- Holds two chromed steel sheets together, 2 mm and 1.4 mm thick, both with 3.2 mm holes.
- A bicycle chain rubs along the free face of the 2 mm sheet, so nothing may stand proud there. That sheet can take a countersink up to 5.5 mm wide.
- The 1.4 mm sheet's free face is open, with room for a head up to 6 mm across and 2 mm high.
- Pull along the axis: up to 150 N when a rider forces a shift.
- Outdoors, with salt, touching the chrome.
- Three in each product, 3,000,000 a year.

Flush on the chain's side means a countersunk head: 90 degrees, 5.2 mm wide and 1.1 mm deep, so the 2 mm sheet keeps about 1 mm of straight hole below it. A flat bar inside the cage backs the heads while the tails are riveted from outside, where there is room for a 4.6 mm head, 1.2 mm high.

The shank is 3 mm and slips into the 3.2 mm holes. At 150 N it sees 150 / 7.07 = 21 MPa, so strength doesn't settle the material; corrosion does. A zinc coat would be torn in riveting, so I use soft 304 stainless wire, cold headed and passivated, which needs no coat and rivets well.

The model, in FreeCAD:

```python
"""Cage rivet. Countersunk head above z = 0. A flat bar in the cage backs the heads while the tails are riveted from outside."""

import FreeCAD as App
import Part
from FreeCAD import Vector

INNER_T = 2
OUTER_T = 1.4
RIVET_D = 3
RIVET_SINK = 5.2
RIVET_HEAD = (4.6, 1.2)
SINK_DEEP = (RIVET_SINK - RIVET_D) / 2
riveted = True

grip, (d, h) = INNER_T + OUTER_T - SINK_DEEP, RIVET_HEAD
rivet = Part.makeCone(RIVET_D / 2, RIVET_SINK / 2, SINK_DEEP)
length = grip + (0 if riveted else h * (d / RIVET_D) ** 2)
shank = Part.makeCylinder(RIVET_D / 2, length, Vector(0, 0, -length))
rivet = rivet.fuse(shank)
if riveted:
    head = Part.makeCylinder(d / 2, h, Vector(0, 0, -grip - h))
    rim = [e for e in head.Edges if e.BoundBox.ZMax < -grip - h / 2]
    rivet = rivet.fuse(head.makeFillet(0.5, rim))

result = rivet.removeSplitter()
Part.show(result)
```
